On a robot's elbow, a plastic slider 56 mm wide and 51 mm high pulls a hose back along a flat steel plate, driven by a long spring 46 mm across. This part covers both and keeps the slider on its track. Two end blocks, 70 mm wide and 57 mm high, stand 340 mm apart on the plate. From the front block's inner face, the plate has M4 threads at 17, 117, 217 and 317 mm, 40 mm either side of the centreline, and M5 threads at 67 and 267 mm, 40.5 mm either side. The plate is 94 mm wide, narrowing to 90 mm at the front block. The blocks take the spring's force; the cover feels only side pull from the hose. It must lift off for hose changes. 1,000 a year.

A long cover with two screw flanges is a hat section, so it is cut from 2 mm aluminium sheet and bent four times. An extrusion would need its own die and the same holes afterwards.

Inside it is 60 mm wide and 52 mm high. That gives the slider 2 mm on each side and about 1 mm above, so it can't jam or climb. Outside, at 64 x 54 mm, it stays within the end blocks' outline. The length of 339.4 mm leaves 0.3 mm at each block, so it drops in from above.

The flanges make it 92 mm wide, just inside the plate except at the front corners, which stand out by 1 mm. Eight 4.5 mm holes take the M4 screws. The M5 screws pass through slots of 28 x 6 mm, so they never dispute the position with the round holes. It is painted after its edges are broken.

CAD program (build123d, mm):

```python
"""Guide channel. It stands on the plate at z = 0; the front block's inner face is at x = -289, and x runs to the rear."""

import math
from build123d import *

X = Vector(1, 0, 0)
Z = Vector(0, 0, 1)
CLEARANCE = {3: 3.4, 4: 4.5, 5: 5.5, 6: 6.6, 8: 9, 12: 13.5}
CARRIER_Z = 64
GUIDE_X = (-313, 75)
GUIDE_BLOCK = 24
CARRIER_THICK, CHANNEL_THICK, CHANNEL_HALF, CHANNEL_TOP, CHANNEL_FLANGE = 5, 2, 32, 123, 46
CHANNEL_SCREWS = [(x, y) for x in (-272, -172, -72, 28) for y in (-40, 40)]
CHANNEL_SLOTS = [(x, y) for x in (-222, -22) for y in (-40.5, 40.5)]


def across(way, level):
    """The plane square to an axis at that level; it is drawn on in y z, x z or x y."""
    return Plane.YZ.offset(level) if way.X else Plane.XZ.offset(-level) if way.Y else Plane.XY.offset(level)


GUIDE_FLOOR = CARRIER_Z + CARRIER_THICK


def rounded(corners, inset=0):
    """For each corner (u, v, radius) of a polygon drawn in by inset: its arc's start, middle and end, and the radius, negative clockwise."""
    points = [Vector(c[0], c[1]) for c in corners]
    sense = math.copysign(1, sum(a.cross(b).Z for a, b in zip(points, points[1:] + points[:1])))
    arcs = []
    for k, corner in enumerate(corners):
        a, b = (points[k] - points[k - 1]).normalized(), (points[(k + 1) % len(points)] - points[k]).normalized()
        turn = math.atan2(a.cross(b).Z, a.dot(b))
        side = math.copysign(1, turn)
        tip = points[k] + Z.cross(a + b) * (sense * inset / (1 + a.dot(b)))
        radius = max(corner[2] - inset * side * sense, 0.5) if len(corner) > 2 and corner[2] else 0
        leg = radius * math.tan(abs(turn) / 2)
        middle = tip + (b - a).normalized() * radius * (1 / math.cos(turn / 2) - 1) if radius else tip
        arcs.append((tip - a * leg, middle, tip + b * leg, radius * side))
    return arcs


def outline(corners, inset=0):
    """A polygon with rounded corners, as a face."""
    arcs = rounded(corners, inset)
    with BuildSketch(mode=Mode.PRIVATE) as sketch:
        with BuildLine():
            for before, (start, middle, end, radius) in zip(arcs[-1:] + arcs, arcs):
                if (start - before[2]).length > 1e-6:
                    Line(before[2], start)
                if radius:
                    ThreePointArc(start, middle, end)
        make_face()
    return sketch.face()


def slab(corners, way, start, end, mode=Mode.ADD):
    """Extrudes an outline between two levels of an axis."""
    return extrude(across(way, min(start, end)) * outline(corners), abs(end - start), dir=[abs(v) for v in way], mode=mode)


CHANNEL_X, CHANNEL_HEIGHT, CHANNEL_SLOT = (GUIDE_X[0] + GUIDE_BLOCK + 0.3, GUIDE_X[1] - GUIDE_BLOCK - 0.3), CHANNEL_TOP - GUIDE_FLOOR, (28, 6)

t = CHANNEL_THICK
half = [(CHANNEL_HALF, CHANNEL_HEIGHT, 2 * t), (CHANNEL_HALF, t, t), (CHANNEL_FLANGE, t), (CHANNEL_FLANGE, 0), (CHANNEL_HALF - t, 0, 2 * t), (CHANNEL_HALF - t, CHANNEL_HEIGHT - t, t)]
with BuildPart() as channel:
    slab(half + [(-y, *rest) for y, *rest in half[::-1]], X, *CHANNEL_X)
    with BuildSketch():
        with Locations(*CHANNEL_SCREWS):
            Circle(CLEARANCE[4] / 2)
        with Locations(*CHANNEL_SLOTS):
            SlotOverall(*CHANNEL_SLOT)
    extrude(amount=t, mode=Mode.SUBTRACT)

result = channel.part
```
